Datum: the middle of the display's board; depths in mm, inward from the outer face of the chest.
- Holds a small display module in a robot's chest and frames its picture.
- Module: board 33 x 48 x 1.6 with its back 7.2 deep; glass 31.8 x 37.3 x 1.2 on its front. The picture, 27.6 square, is centred 2.75 above the board's middle.
- Four M2 threads under the board's holes, on 28 x 43, start 7.2 deep.
- The module sits in a pocket of 37.6 x 52.6, its floor also 7.2 deep.
- The chest cover's inner face is 2 deep. Its window is 28 square, centred on the picture.
- The glass must carry no clamping load.
- Yearly need: two. Dry rooms.

The frame must press on the board and never on the glass. It is 37 x 52 mm and reaches from 3 to 6.6 mm deep. Its back is recessed by 1 mm for the board and by a further 1.7 mm for the glass, which leaves 0.5 mm free in front of the glass. It bears only on the strips above and below the glass, where the screws are.

Its rim ends 0.6 mm short of the pocket's floor, so the screws clamp the board and not the frame.

The screw heads sink 1.6 mm, with 1 mm of plastic under them. They end 0.6 mm behind the chest cover. The opening is 28.6 mm square, so its edge hides just behind the cover's 28 mm window.

White PLA, printed face down, gives a flat front.

The model, in CadQuery:

```python
"""Display bezel."""

import cadquery as cq

CLEARANCE = {2: 2.4, 2.5: 2.9, 3: 3.4}
COUNTERBORE = {2: 4.3, 3: 6.2}
PLAY = 0.3  # a side, round what is pushed into a printed pocket
WIDE_PLAY = 0.5  # free depth in front of the glass
BOARD = 1.6
WINDOW = 28
BEZEL = dict(width=37, length=52, front=3, back=6.6, sink=1.6, edge=0.8, lip=0.3, notch=5)  # depths under the chest's outer face, which is z = 0
DISPLAY_BOARD, DISPLAY_GLASS, DISPLAY_HOLES = (33, 48), (31.8, 37.3, 1.2), (28, 43)  # Waveshare 1.54 inch module
PICTURE_OFFSET = 2.75
DISPLAY_SEAT = 7.2

front = cq.Workplane("XY", origin=(0, 0, -BEZEL["front"]))
seat = cq.Workplane("XY", origin=(0, 0, BOARD - DISPLAY_SEAT))

bezel = (
    front.rect(BEZEL["width"], BEZEL["length"])
    .extrude(BEZEL["front"] - BEZEL["back"])
    .edges("|Z")
    .fillet(3)
    .faces(">Z")
    .edges()
    .chamfer(BEZEL["edge"])
)

window = (
    front.center(0, PICTURE_OFFSET)
    .rect(WINDOW + 0.6, WINDOW + 0.6)
    .extrude(BEZEL["front"] - BEZEL["back"])
)
bezel = bezel.cut(window)
bezel = bezel.newObject(bezel.faces(">Z").val().innerWires()[0].Edges()).chamfer(BEZEL["lip"])

notch = front.center(0, BEZEL["length"] / 2).circle(BEZEL["notch"] / 2).extrude(-BEZEL["sink"])
board = seat.rect(DISPLAY_BOARD[0] + 2 * PLAY, DISPLAY_BOARD[1] + 2 * PLAY).extrude(-5)
glass = seat.rect(DISPLAY_BOARD[0] + 2 * PLAY, DISPLAY_GLASS[1] + 2 * PLAY).extrude(DISPLAY_GLASS[2] + WIDE_PLAY)
bezel = bezel.cut(notch).cut(board).cut(glass)

result = (
    bezel.faces(">Z")
    .workplane(origin=(0, 0, -BEZEL["front"]))
    .rarray(*DISPLAY_HOLES, 2, 2)
    .cboreHole(CLEARANCE[2], COUNTERBORE[2], BEZEL["sink"])
)
```
